- Datum: rear face of the gripper's body, z = 0, piston fully back.
- The piston drives a gripper's cam with air from either side, 60 cycles a minute, and helps to guide it.
- Bore: Ø40 up to z = 20.9, then a well Ø39.4 to a wall at z = 27.
- Boss in the well: Ø19, face at z = 21.2. The piston must end its forward stroke there after 5.2 mm.
- Cap behind: face at z = 7.5, recessed Ø11 to z = 6.
- Air enters by 1.3 mm holes at z = 9 (rear) and z = 26 (front).
- Cam stem: Ø11.92, end face at z = 14, M5 thread inside. The bolt is 10 long, with a head Ø9.5 x 5 that carries an O-ring 8 x 1.
- It also carries a seal 40 x 32 x 2.6 and a split magnet ring 38.5 x 27 x 4.5.
- Up to 6 bar on either side.
- 1,000 a year.

Every surface is round about one axis, so the piston is turned. Land, grooves and stem seat are cut in one chucking and run true to each other. 6061-T6 keeps the moving mass low, and hard anodising gives the land a wearing skin.

From the rear come the seal groove, the land and the magnet groove. The seal sweeps z = 10 to 18.4, so in use it never crosses the rear air hole or leaves the bore. The land, 2.2 wide and 39.9 across, takes side load. In front the diameter drops to 38.5, to enter the well and let air past.

A recess 20 across swallows the boss. Its floor at z = 16 meets the boss after 5.2 mm. At 6 bar that is 754 N on about 120 mm², or 6 MPa.

The bolt clamps a 2.5 mm web against the stem's end. Its head sits in a 9.6 bore, which squeezes the O-ring by 20%.

CAD program (CadQuery, mm):

```python
"""Piston."""

import cadquery as cq

EDGE = 0.3
LEAD_L = 0.9
BORE_D = 40
BOSS_D = 19
BOSS_Z = 21.2
STEM_HOLE_D = 12
PISTON_STROKE = 5.2  # 5 for the jaws' stroke, and 0.2 that takes up the wedge's play
STEM_Z = 14
PISTON_D, PISTON_Z0, PISTON_Z1 = 39.5, 8, 21.4
PISTON_HUB_D, PISTON_RIM_Z = 24, 9
SEAL_GROOVE_D, SEAL_GROOVE_Z, SEAL_GROOVE_W = 32, 10, 3.2
LAND_D, LAND_Z, LAND_W, LAND_CHAMFER = BORE_D - 0.1, SEAL_GROOVE_Z + SEAL_GROOVE_W, 2.2, 0.2  # 0.05 of play once coated
MAGNET_GROOVE_D, MAGNET_GROOVE_Z, MAGNET_GROOVE_W = 27, LAND_Z + LAND_W, 4.6
PISTON_FRONT_D = 38.5  # enters the well, and leaves the air a way round it
NEST_D, NEST_Z = BOSS_D + 1, BOSS_Z - PISTON_STROKE  # its floor meets the boss when the jaws are open
HEAD_BORE_D, HEAD_SEAT_Z, BOLT_HOLE_D = 9.6, 11.5, 5.3


def turned(profile):
    """A solid of revolution about Z from (diameter, z) corners."""
    return (
        cq.Workplane("XZ")
        .polyline([(d / 2, z) for d, z in profile])
        .close()
        .revolve(360, (0, 0), (0, 1))
    )


outside = turned([
    (0, PISTON_Z0), (PISTON_HUB_D, PISTON_Z0), (PISTON_HUB_D, PISTON_RIM_Z), (PISTON_D - 2 * EDGE, PISTON_RIM_Z), (PISTON_D, PISTON_RIM_Z + EDGE),
    (PISTON_D, LAND_Z), (LAND_D, LAND_Z + LAND_CHAMFER),
    (LAND_D, MAGNET_GROOVE_Z - LAND_CHAMFER), (LAND_D - 2 * LAND_CHAMFER, MAGNET_GROOVE_Z), (PISTON_FRONT_D, MAGNET_GROOVE_Z),
    (PISTON_FRONT_D, PISTON_Z1 - EDGE), (PISTON_FRONT_D - 2 * EDGE, PISTON_Z1), (0, PISTON_Z1)])
inside = turned([
    (0, PISTON_Z0), (HEAD_BORE_D + 2 * EDGE, PISTON_Z0), (HEAD_BORE_D, PISTON_Z0 + LEAD_L), (HEAD_BORE_D, HEAD_SEAT_Z), (BOLT_HOLE_D, HEAD_SEAT_Z),
    (BOLT_HOLE_D, STEM_Z), (STEM_HOLE_D, STEM_Z), (STEM_HOLE_D, NEST_Z - EDGE), (STEM_HOLE_D + 2 * EDGE, NEST_Z), (NEST_D, NEST_Z),
    (NEST_D, PISTON_Z1 - EDGE), (NEST_D + 2 * EDGE, PISTON_Z1), (0, PISTON_Z1)])
piston = outside.cut(inside)
# Grooves for the seal and the magnet
for d, z, w in ((SEAL_GROOVE_D, SEAL_GROOVE_Z, SEAL_GROOVE_W), (MAGNET_GROOVE_D, MAGNET_GROOVE_Z, MAGNET_GROOVE_W)):
    groove = cq.Workplane("XY").workplane(offset=z).circle(BORE_D / 2).circle(d / 2).extrude(w)
    piston = piston.cut(groove)

result = piston
```
